Each floor leg of a pallet stacker ends in a fork that holds a pair of rollers in a rocker. This pin is the rocker's pivot.

Taking the leg's middle as zero, its two prongs lie from 50 to 75 on either side and are bored 20.05. The rocker's two plates lie from 39 to 49 and are bored 20.1. They carry 8.8 kN together and swing about 4° each way over sills.

The pin must neither turn nor wander out. A 5 mm vertical hole is ready for that in the middle of one prong, 62.5 from zero. Moving fork parts and a cable pass close by, so nothing may stand out more than 4 beyond the prongs. It works near the floor, in dust. Two go into each truck, 200 a year.

With 4.4 kN on each rocker plate and 18.5 mm from there to the middle of the prong, the pin bends with 81 N m. At 20 mm diameter that is 104 MPa, which C45 carries without hardening.

It is turned from bar, 150 long, so it ends flush with both prongs. Chamfers of 1 at the ends lead it through four bores in a row. One end has a small centre hole, because a bar this slender is turned against the tailstock.

A 5 mm cross hole, 12.5 from one end, lines up with the hole in the prong. One spring pin through both stops turning and sliding. The hole lies out in the prong, away from the highest bending.

The model, in CadQuery:

```python
"""Rocker pin, drawn upright: z runs across the leg from its middle, and the cross hole, vertical in the leg, runs along y."""

import cadquery as cq

CENTRE_HOLE = (2, 3.46)  # radius and depth, 60 degrees
PRONG_W = 150
LEG_SLOT = 100
AXLE_D = 20

PIN_X = (LEG_SLOT + PRONG_W) / 4
half = PRONG_W / 2
cross_d = 5
crosses = [PIN_X]

r = AXLE_D / 2
part = (
    cq.Workplane("XZ")
    .polyline([
        (0, -half),
        (r - 1, -half),
        (r, 1 - half),
        (r, half - 1),
        (r - 1, half),
        (CENTRE_HOLE[0], half),
        (0, half - CENTRE_HOLE[1]),
    ])
    .close()
    .revolve(360, (0, 0, 0), (0, 1, 0))
)
holes = (
    cq.Workplane("XZ")
    .pushPoints([(0, z) for z in crosses])
    .circle(cross_d / 2)
    .extrude(AXLE_D, both=True)
)

result = part.cut(holes)
```
